A toy launcher has a sloping foot plate that a child stands on while pumping. This piece gives the heel its grip.

- It lies in a recess 0.7 mm deep in a plate 3 mm thick. Take z = 0 on the plate's surface, x forward and y to the left.
- The recess follows these corners, with 0.15 mm of room all round: (-191, -16), (-192, -77), (-166, -60), (-166, -36), (-183, -26). The last is rounded by about 8 mm, the others by 1.
- Two holes of 4.1 mm go through the plate at (-184, -36) and (-182, -61).
- At worst the child's whole 400 N stands on it, in shoes, outdoors.
- It is fitted by hand from above, without tools or glue, and must not peel off.
- 50,000 a year.

Grip and a push-in fixing both ask for something soft, so I mould it in TPE, with the pegs in one piece with the pad. The pad fills the recess and stands 1.5 mm proud, with sides that lean 5° so that it leaves the mould easily. That sets them back by only 0.13 mm above the plate, so the top edge as drawn is still sharp and a shoe can catch it: it must be rounded by 0.5 mm before the tool is cut. On about 1,000 mm² the 400 N makes 0.4 MPa.

Each peg is 4 mm across and passes the 4.1 mm hole. Just 0.1 mm below the plate it swells to 5.4 mm, then tapers to 2.6 mm at its tip. The taper leads it in, the barb squeezes through, and its nearly flat shoulder holds behind the plate. The same softness lets the barbs strip out of a plain mould core, so the tool needs no slides. Two pegs also keep the pad from turning.

CAD program (CadQuery, mm):

```python
"""Right heel tread."""

import cadquery as cq

SHELL_WALL = 3
TREAD = [(-191, -16), (-192, -77), (-166, -60), (-166, -36), (-183, -26)]
TREAD_PEGS = [(-184, -36), (-182, -61)]
TREAD_SUNK, TREAD_PROUD, PEG, PEG_BARB = 0.7, 1.5, 4, 0.7

outline = (
    cq.Sketch()
    .polygon(TREAD + TREAD[:1])
    .vertices(">X or >Y or <Y")
    .fillet(1)
    .reset()
    .vertices(cq.selectors.NearestToPointSelector((-183, -26, 0)))
    .fillet(8)
    .reset()
)

tread = (
    cq.Workplane("XY", origin=(0, 0, -TREAD_SUNK))
    .placeSketch(outline)
    .extrude(TREAD_SUNK + TREAD_PROUD, taper=5)
)

for x, y in TREAD_PEGS:  # push-through pegs
    under = -SHELL_WALL - 0.1
    peg = (
        cq.Workplane("XZ", origin=(x, y, 0))
        .polyline([(0, 0), (PEG / 2, 0), (PEG / 2, under), (PEG / 2 + PEG_BARB, under - 0.2), (1.3, under - 2.5), (0, under - 2.5)])
        .close()
        .revolve(360, (0, 0, 0), (0, 1, 0))
    )
    tread = tread.union(peg)

result = tread
```
